In a toy's gearbox one gear must slip when the toy is pushed by hand. This is its driven wheel; it sits on a sprung acetal pinion. Heights are from the pinion's shoulder, plus toward the journal.

- Journal: 3.8 mm across, from 0 to 1.3.
- Sprung hoop: radius 4.85, from −2.4 to 0, with four pointed noses at 11.25, 168.75, 191.25 and 348.75 degrees. They reach radius 5.25, and spring in by 0.25 mm with about 2.5 N each.
- Driving gear: acetal, 10 teeth, module 0.5, shift +0.3, from −2.1 to 1.5, centres 9.75 mm apart; ratio 10:29.
- Other gears pass below −3.2 and above 1.5; two fixed posts end at 1.1, 3.8 from the axis. Case wall at radius 8.
- Carries 9 mN m; slips both ways at about 40.
- Greased. 100,000 a year.

All four noses must drop in together, and their angles fit a pitch of 22.5 degrees. That gives 16 notches inside the wheel. Crests at radius 5.0 make each nose spring in by 0.25 mm; bottoms at 5.4 leave it slack at rest, so the springs don't creep. The flanks rise at about 16 degrees at the crests, where the springs press hardest, the same both ways: 4 × 2.5 N × 5 mm × tan(16 + 8) is 22 mN m, with 8 degrees for greased friction, an estimate still to be tested. As drawn, the clutch thus slips 18 mN m short of the 40 it needs. Before it is made, the pinion's sprung arms must be thickened inward from 0.9 to 1.1 mm: their stiffness goes with the cube, so each nose then presses with about 4.5 N, which gives 40. This wheel stays as it is.

Outside are 29 teeth, 15.2 mm across and 3.3 mm wide, which leaves a 1.1 mm rim behind the notches. A 0.9 mm web with a 3.9 mm bore turns on the journal and stays 0.2 mm below the posts.

Nylon runs well on the acetal of both neighbours. Teeth, notches and bore all lie in one mould half, so they stay concentric.

CAD program (FreeCAD, mm):

```python
"""Clutch wheel. The pinion's shoulder, from which the brief counts heights, is at z = 12.1; z rises toward the journal."""

import math
import FreeCAD as App
import Part
from FreeCAD import Vector

CHAMFER = 0.3
MODULE = 0.5
WHEEL = 29
SHIFT = 0.3
BACKLASH = 0.08
ROOT_FILLET = 0.15
CLUTCH_TOP = 13
CLUTCH_WEB = 0.9
CLUTCH_WIDE = 2.4
CLUTCH_JOURNAL = 3.8
CLUTCH_R = 5
NOTCHES = 16
NOTCH = 0.4


def lead_in(d, z):
    """The chamfer at the mouth of a bore that starts at z and runs up."""
    return Part.makeCone(d / 2 + CHAMFER, d / 2 - 0.1, CHAMFER + 0.1, Vector(0, 0, z))


def teeth(count, z):
    """Involute teeth of 20 degrees with rounded roots; the wheel is shifted in, and the first tooth points along x."""
    shift, addendum, pressure = -SHIFT, 1, math.radians(20)
    pitch = MODULE * count / 2
    base, tip, root = pitch * math.cos(pressure), pitch + MODULE * (addendum + shift), pitch + MODULE * (shift - 1.25)
    involute = lambda a: math.tan(a) - a
    half = lambda r: (MODULE * (math.pi / 2 + 2 * shift * math.tan(pressure)) - BACKLASH / 2) / (2 * pitch) + involute(pressure) - involute(math.acos(min(base / r, 1)))
    at = lambda r, a: Vector(r * math.cos(a), r * math.sin(a), z)
    radii = [base + (tip - base) * (k / 4) ** 1.5 for k in range(5)]
    # the root fillet touches the flank at radius foot, and the root circle at the angle lean from the flank
    foot = math.sqrt((root + ROOT_FILLET) ** 2 - ROOT_FILLET ** 2)
    lean = math.asin(ROOT_FILLET / (root + ROOT_FILLET))
    edges = []
    for k in range(count):
        middle, step = k * math.tau / count, math.tau / count
        for way in (-1, 1):
            flank = Part.BSplineCurve()
            flank.interpolate([at(r, middle + way * half(r)) for r in radii])
            edges.append(flank.toShape())
            side = middle + way * half(root)
            edges.append(Part.LineSegment(at(foot, side), at(base, side)).toShape())
            centre = at(root + ROOT_FILLET, side + way * lean)
            toward = at(root, side) - centre
            bend = centre + toward * (ROOT_FILLET / toward.Length)
            edges.append(Part.Arc(at(foot, side), bend, at(root, side + way * lean)).toShape())
        edges.append(Part.Arc(at(tip, middle - half(tip)), at(tip, middle), at(tip, middle + half(tip))).toShape())
        edges.append(Part.Arc(at(root, middle + half(root) + lean), at(root, middle + step / 2), at(root, middle + step - half(root) - lean)).toShape())
    return Part.Face(Part.Wire(Part.sortEdges(edges)[0]))


def toothed(count, z0, z1):
    return teeth(count, z0).extrude(Vector(0, 0, z1 - z0))


def gear_bore(d, z0, z1):
    return [Part.makeCylinder(d / 2, z1 - z0, Vector(0, 0, z0)), lead_in(d, z0)]


def notch_corners(r, z):
    """The zigzag of the clutch: crests at that radius, and a notch between each two."""
    return [App.Rotation(Vector(0, 0, 1), 180 * k / NOTCHES).multVec(Vector(r + NOTCH * (k % 2), 0, z)) for k in range(2 * NOTCHES)]


CLUTCH_SEAT = CLUTCH_TOP - CLUTCH_WEB

gear = toothed(WHEEL, CLUTCH_SEAT - CLUTCH_WIDE, CLUTCH_TOP)
corners = notch_corners(CLUTCH_R, CLUTCH_SEAT)
clutch = Part.Face(Part.makePolygon(corners + corners[:1])).extrude(Vector(0, 0, -CLUTCH_WIDE))
gear = gear.cut(clutch)
for tool in gear_bore(CLUTCH_JOURNAL + 0.1, CLUTCH_SEAT, CLUTCH_TOP):
    gear = gear.cut(tool)

result = gear
Part.show(result)
```
